The front panel of a scanner cabinet has a level top flange, held up against the underside of a 50 mm wide welded rail by three upright M5 screws. The frame is only as true as its welds, so the gap between flange and rail comes out anywhere from 0.5 to 4 mm, and 2 mm as drawn. Design what fills the gap at each screw, so that tightening doesn't bend the flange. The screws stand 14 mm behind the flange's front edge and 25 mm behind the rail's front face, and the fitter must be able to change a filler from the front with the screw still in place. At 30 cabinets a year that makes 90.

The gap differs at every screw, so the filler is a flat shim picked by thickness. This one is the 2 mm size; other thicknesses use the same outline. It is laser-cut from DC01 sheet, which needs no tooling and comes in gauges up to 3 mm. A wider gap takes two shims, one on the other.

A closed hole would mean taking the screw out at every try. Instead a slot 5.5 mm wide, the clearance for M5, runs out through the rear edge, so the shim slides in from the front round a loosened screw.

The outline is 24 × 38 mm. From the screw it reaches 24 mm forward, 10 mm past the flange's edge, and still ends 1 mm behind the rail's face. If it ended flush with the flange, fingers could push it in but not pull it out again, as nothing would stand proud. So the front has a 5 mm hole, 19 mm ahead of the screw, in which the fitter can hook a hex key from below and draw the shim out. The hole lies 2.5 mm clear of the flange's edge. The slot leaves 9.25 mm of steel on each side, so the flange is backed all round the screw except behind it. The outer corners have a 2 mm radius for the fitter's fingers.

The model, in build123d:

```python
"""Panel shim."""

from build123d import *

CUT = Mode.SUBTRACT
SHIM_T = 2
CLEARANCE = {2.5: 2.9, 3: 3.4, 4: 4.5, 4.2: 4.5, 4.8: 5.5, 5: 5.5, 6: 6.6, 8: 9}


def contour(*corners):
    """A flat outline through corners (x, y) or, rounded, (x, y, radius)."""
    with BuildSketch() as sketch:
        Polygon(*[corner[:2] for corner in corners], align=None)
        for x, y, *radius in corners:
            if radius:
                fillet(sketch.vertices().sort_by_distance((x, y, 0))[0], radius[0])
    return sketch.sketch


def oblong(x0, x1, y0, y1, radius=0):
    return contour(*[(x, y, radius) if radius else (x, y) for x, y in ((x0, y0), (x1, y0), (x1, y1), (x0, y1))])


def prism(outline, z0, z1, plane=Plane.XY, mode=Mode.ADD):
    """Extrudes an outline from z0 to z1 above a plane."""
    with BuildSketch(plane.offset(z0)) as sketch:
        add(outline)
    extrude(sketch.sketch, amount=z1 - z0, mode=mode)


slot = CLEARANCE[5] / 2
with BuildPart() as part:
    prism(oblong(-12, 12, -24, 14, 2), 0, SHIM_T)
    prism(oblong(-slot, slot, -slot, 20, slot - 0.5), 0, SHIM_T, mode=CUT)
    with Locations((0, -19, SHIM_T / 2)):  # a hex key hooks in here to draw the shim out
        Cylinder(2.5, SHIM_T, mode=CUT)

result = part.part
```
